Cables and oil hoses for an X-ray tube reach the moving C through a corrugated hose. A rigid guide must turn them from the hose into a socket on the C's inner face. Heights are from the C's mid-plane.

- The socket's bore is 76.1 mm wide, upright, and open at 170 mm. Its axis is 854 mm from the isocentre. Below 100 mm the bore must stay free for the cables' way out.
- The hose, 67 mm outside, leaves level and 14° outward from the C's tangent. It needs 50 mm of straight support, and a 35 mm collar with a 76.1 mm bore, 90 mm outside, goes over the end.
- The hose must pass over a cover 262 mm high.
- High-voltage cables of 15 mm want a bend radius of at least 150 mm.
- The guide may not reach 1,065 mm from the isocentre, where the floor is.
- 300 a year.

Socket and collar both ask for 76 mm outside, and the hose for a little over 67 mm inside. A tube of 76 × 4 mm gives both, with a bore of 68 mm.

A quarter bend of 205 mm radius eases the cables round and lifts the hose's axis to 375 mm. The tube's underside is then at 337 mm and the collar's at 330 mm, 68 mm above the cover. The end's far edge is about 1,056 mm from the isocentre, and the collar's about 1,061 mm. That is only 4 mm short of the floor, so the bend cannot be made larger.

One leg is 40 mm long and stops at 130 mm in the socket, 30 mm above the cables' way out. The other is 55 mm and holds both hose and collar.

At this radius the outer wall stretches by 38/205, about 19%. The 6063 is therefore solution-treated and quenched, bent over a mandrel while it is still soft, then aged to T6 and painted. Socket and collar leave only 0.1 mm of play, and 0.06 mm of paint a side would fill it. So both legs are sized to 76.0 mm at most after bending, and masked from the paint: 40 mm at the socket and 35 mm at the collar.

The inner edges of both ends are rounded by 1 mm. The high-voltage cables are drawn over the one in the socket, and the hose bends against the other; left sharp, they could cut into both. The hose still has 54 mm of straight bore, 4 mm more than it needs.

The model, in build123d:

```python
"""Inlet bend. A quarter bend that lifts the hose clear of the cover.
z = 0 is the socket's mouth, 170 above the C's mid-plane, on the bore's axis; x runs the way the hose leaves."""

from math import acos, sin, tan
from build123d import *

CUFF_WALL = 4
INLET_BEND = 205
INLET_D = 76
INLET_LEGS = (40, 55)
INLET_ROUND = 1  # the inner edges of both ends, for the cables and the hose
OUT = Plane.XZ  # the plane of the bend: across is x, up is z
CUT = Mode.SUBTRACT
XY = Plane.XY


def rounded(points, close=True):
    """The wire through corners, with an arc at each one that has a radius."""
    corners, runs, edges = [Vector(p[0], p[1]) for p in points], [], []
    for k, (point, corner) in enumerate(zip(points, corners)):
        if len(point) < 3:
            runs.append([corner])
            continue
        a, b = (corners[k - 1] - corner).normalized(), (corners[(k + 1) % len(corners)] - corner).normalized()
        half, r = acos(a.dot(b)) / 2, point[2]
        runs.append([corner + a * (r / tan(half)), corner + (a + b).normalized() * (r / sin(half) - r), corner + b * (r / tan(half))])
    for run, after in zip(runs, runs[1:] + [runs[0] if close else None]):
        if len(run) == 3:
            edges.append(Edge.make_three_point_arc(*run))
        if after and (after[0] - run[-1]).length > 1e-5:
            edges.append(Edge.make_line(run[-1], after[0]))
    return Wire(edges)


with BuildPart() as bend:
    with BuildSketch(XY.offset(-INLET_LEGS[0])):
        Circle(INLET_D / 2)
        Circle(INLET_D / 2 - CUFF_WALL, mode=CUT)
    sweep(path=OUT * rounded([(0, -INLET_LEGS[0]), (0, INLET_BEND, INLET_BEND), (INLET_BEND + INLET_LEGS[1], INLET_BEND)], close=False))
    fillet([edge for end in bend.faces().filter_by(GeomType.PLANE) for wire in end.inner_wires() for edge in wire.edges()], INLET_ROUND)

result = bend.part
```
